A blasting chamber draws in its air through a 68 mm square passage in the side wall. Abrasive slurry flies about inside and must not be thrown out through that passage, so it needs a guard on the chamber side that still lets air in. The seat is an upright flat flange, 112 mm square with its corners rounded to 26 mm, centred on the passage. Take all sizes from the passage's centre and the flange's face. Whatever the guard catches should run back down into the chamber. It carries only its own weight and the spray, and nothing nearby limits how far it stands out. Plan for 200 a year.

I chose a hood that is closed at the front, top and sides and open only below. Air turns upward into it, and caught slurry runs out the same way.

Its cavity is 68 mm wide at the flange, 65.5 at the front and 36 deep. At the flange its top is level with the passage's upper edge, and the open end lies 22 mm below the lower edge. A drop that flies level or falls therefore has no straight way in; it would have to rise at more than 31° if it came square to the wall (22 mm over 36), or at more than about 16° if it slanted across from corner to corner (22 mm over 76). How much rising spray gets through is to be tested.

The opening below is on average 67 × 36 mm, about half the passage's area, so the suction needs measuring too.

A rim 4 mm thick and 18 wide at the sides and top covers the flange and gives the bond its area; its outer 14 mm lie flat on the flange. The hood is hand-laid glass mat and epoxy with 4 mm walls, a shallow shape for a simple open mould. Its edges are rounded so that the mat follows them. The bend into the rim is rounded too, 4 mm outside and 8 mm inside, because the mat can't follow a sharp one; resin paste fills the groove this leaves at the flange. The sides and top would stick in the mould if they stood square to the rim, so they lean in by 2° toward the front.

The rim's two lower corners would stand 11 mm past the flange's round ones if they were left square. They are trimmed to the same 26 mm radius before the hood is bonded on.

CAD program (FreeCAD, mm):

```python
"""Inlet baffle.

The origin is on the flange's face, at the middle of its lower edge, 56 mm below the passage's centre; y points up and z into the chamber.
"""

import FreeCAD as App
import Part
from FreeCAD import Vector

THIN_WALL = 4  # laminate of hood and rim
INLET_SIZE = 76
INLET_FLANGE = 112
BAFFLE_OUT = 40
DRAFT = 0.035  # tangent of 2 degrees, to leave the mould
width = INLET_SIZE
height = (INLET_FLANGE + INLET_SIZE) / 2
out = BAFFLE_OUT
rim = (INLET_FLANGE - INLET_SIZE) / 2


def rounded_box(w, h, d, radius):
    """Box on the XY plane, its sides and top leaning in toward the front, rounded except around its y = 0 and z = 0 faces."""
    lean = d * DRAFT
    box = Part.makeWedge(-w / 2, 0, -h, lean - h, lean - w / 2, w / 2, d, 0, 0, w / 2 - lean)  # narrows along y
    box.rotate(Vector(0, 0, 0), Vector(1, 0, 0), 90)  # and now along z
    edges = [e for e in box.Edges if e.CenterOfMass.y > 1 and e.CenterOfMass.z > 1]
    return box.makeFillet(radius, edges)


def round_bend(shape, z, radius):
    """Round the edge at height z where hood and rim meet."""
    edges = [e for e in shape.Edges if abs(e.CenterOfMass.z - z) < 0.01
             and 1 < e.CenterOfMass.y < height + 1 and abs(e.CenterOfMass.x) < width / 2 + 1]
    return shape.makeFillet(radius, edges)


hood = rounded_box(width, height, out, 2 * THIN_WALL)

flange = Part.makeBox(width + 2 * rim, height + rim, THIN_WALL, Vector(-width / 2 - rim, 0, 0))
corners = [e for e in flange.Edges if e.BoundBox.ZLength > 1 and e.CenterOfMass.y > 1]
flange = flange.makeFillet(rim + 2 * THIN_WALL, corners)

room = rounded_box(width - 2 * THIN_WALL, height - THIN_WALL, out - THIN_WALL, THIN_WALL)

result = round_bend(hood.fuse(flange).removeSplitter(), THIN_WALL, THIN_WALL)
result = round_bend(result.cut(room), 0, 2 * THIN_WALL)

# Trim the rim's lower corners to the radius of the flange's
corner = rim + 2 * THIN_WALL
trim = Part.makeBox(rim + 1, corner + 1, out, Vector(-width / 2 - rim - 1, -1, -1))
trim = trim.cut(Part.makeCylinder(corner, out, Vector(corner - width / 2 - rim, corner, -1)))
result = result.cut(trim).cut(trim.mirror(Vector(0, 0, 0), Vector(1, 0, 0)))
Part.show(result)
```
